This part closes the top of a driverless truck's welded tower and carries its sensor post. Datum: the post's axis, at the height of the tower's upper edge; x across, y to the rear.

- Tower: two upright plates 12.7 mm thick, inner faces at x = ±101.6, from y = −78 to 101.
- Post: foot 150 × 66 mm, with four M6 screws from above on 112 × 40. Its cables pass down the axis through a grommet made for a 36 mm hole.
- Side covers: inner faces at x = ±198.1, upper edges at z = 6.35, rear corners cut 20 × 20 mm. Their rear flanges end 1.2 mm below the datum, with outer faces at y = 105. The top has to cover them.
- A sloping console begins at y = −78.

Someone may push the post sideways with 200 N, 380 mm up. The rear edge is open to hands. The welded frame can stray by 1 mm. Indoor use, 300 a year.

The top should finish level with the side covers, which allows 6.35 mm of plate. That is also enough for the post: M6 threads get six turns, so no nuts are needed underneath.

A 200 N push at 380 mm is 76 Nm. Pushed fore and aft, the two far screws see about 0.7 kN each. Pushed sideways, the plate carries half the moment to each tower side. Across the cable hole, 38 Nm over 147 × 6.35² / 6 = 988 mm³ gives 38 MPa, which S235 takes easily.

I laser cut the outline and weld the plate to the tower. It is 393.8 mm wide, which leaves 1.2 mm to each cover for the frame's error. The rear corners are cut by 21.5 mm to clear the covers' corners. The rear edge runs out to y = 105, over the flanges, and its upper corner is milled to a 5 mm radius for hands.

The model, in FreeCAD:

```python
"""Top plate. Its rounded rear edge reaches out over the side panels' flanges."""

import FreeCAD as App
import Part
from FreeCAD import Vector

SIDES = (1, -1)
SKIN = 1.9
QUARTER = 6.35
HALF_W = 200
BACK_Y = 105
BACK_CORNER = 20
CONSOLE_Y = -78
FRAME_GAP = 1.2  # between the covers and the welded frame's top plate and console
TOP_R = 5  # along the top's rear edge
TOP_HALF, TOP_CORNER = HALF_W - SKIN - FRAME_GAP, BACK_CORNER + 1.5
CABLE_HOLE = 36
FOOT_PITCH = (112, 40)


def grid(w, h, about=(0, 0)):
    return [(about[0] + a * w / 2, about[1] + b * h / 2) for a in SIDES for b in SIDES]


def symmetric(*half):
    """An outline from its right half."""
    return [*half, *[(-u, v) for u, v in reversed(half)]]


outline = [
    Vector(x, y, 0)
    for x, y in symmetric((TOP_HALF, CONSOLE_Y), (TOP_HALF, BACK_Y - TOP_CORNER), (TOP_HALF - TOP_CORNER, BACK_Y))
]
plate = Part.Face(Part.makePolygon(outline + outline[:1])).extrude(Vector(0, 0, QUARTER))

rear_top = Vector(0, BACK_Y, QUARTER)
plate = plate.makeFillet(TOP_R, [e for e in plate.Edges if e.CenterOfMass.distanceToPoint(rear_top) < 0.01])

holes = [Part.makeCylinder(CABLE_HOLE / 2, QUARTER + 2, Vector(0, 0, -1))]
holes += [Part.makeCylinder(6 / 2, QUARTER + 2, Vector(x, y, -1)) for x, y in grid(*FOOT_PITCH)]
plate = plate.cut(holes)

result = plate
Part.show(result)
```
